Sixteen of these go into every lift armchair, so 3,200 a year. They are the bearings of the four arms that raise the seat.

Each arm is a steel tube 20 mm wide and 25 mm high with 2 mm walls. At each pivot a 15.0 mm reamed hole passes through both walls, and one bearing enters from each side. They turn on a plain steel sleeve, 12 mm in diameter and 24.9 mm long, that a bolt clamps between two plates.

A pivot carries up to 3.7 kN across its axis, shared by its two bearings. It turns 31° in about 20 seconds, a few times a day. The bearings must also keep the tube from rubbing on the plates. Nobody will lubricate them regularly.

Slow swinging under load with little grease suits phosphor bronze on steel. The bush is turned from bar, with seat and bore in one chucking so that they are concentric.

The body is 15.05 mm, a 0.05 mm press in the reamed hole, and a small lead-in starts it straight. The tube's wall grips only 2 mm of it, but the body runs on to 8 mm for bearing length. With the flange that makes 10.2 mm, so 1.85 kN presses with 1,850/(12 x 10.2) = 15 MPa. Two bodies leave 4 mm between them inside the tube.

The bore is 12.1 mm, for free running. The 20 mm flange is 2.2 mm thick: tube and two flanges measure 24.4 mm on a 24.9 mm sleeve, which leaves 0.5 mm of side play.

The model, in build123d:

```python
"""Lift bush."""

from build123d import *

RAIL = 25
LIFT_SLEEVE = (8.2, 12, RAIL - 0.1)  # bore, outside, length: the bolt clamps it between the plates
LIFT_BUSH = dict(bore=LIFT_SLEEVE[1] + 0.1, seat=15, length=8, flange=20, collar=2.2, tight=0.05)  # tight: so much larger than its reamed seat


def turned(profile):
    """A round piece about z from its half section (radius, z)."""
    with BuildPart() as part:
        with BuildSketch(Plane.XZ):
            with BuildLine():
                Polyline(*profile, close=True)
            make_face()
        revolve(axis=Axis.Z)
    return part.part


def bush(bore, seat, length, flange, collar, tight):
    """Flanged bush: the flange stands on z = 0, the body points down and has a lead-in."""
    r, body = bore / 2, (seat + tight) / 2
    return turned([(r, -length), (body - 0.3, -length), (body, 0.3 - length), (body, 0), (flange / 2, 0), (flange / 2, collar), (r + 0.3, collar), (r, collar - 0.3)])


result = bush(**LIFT_BUSH)
```
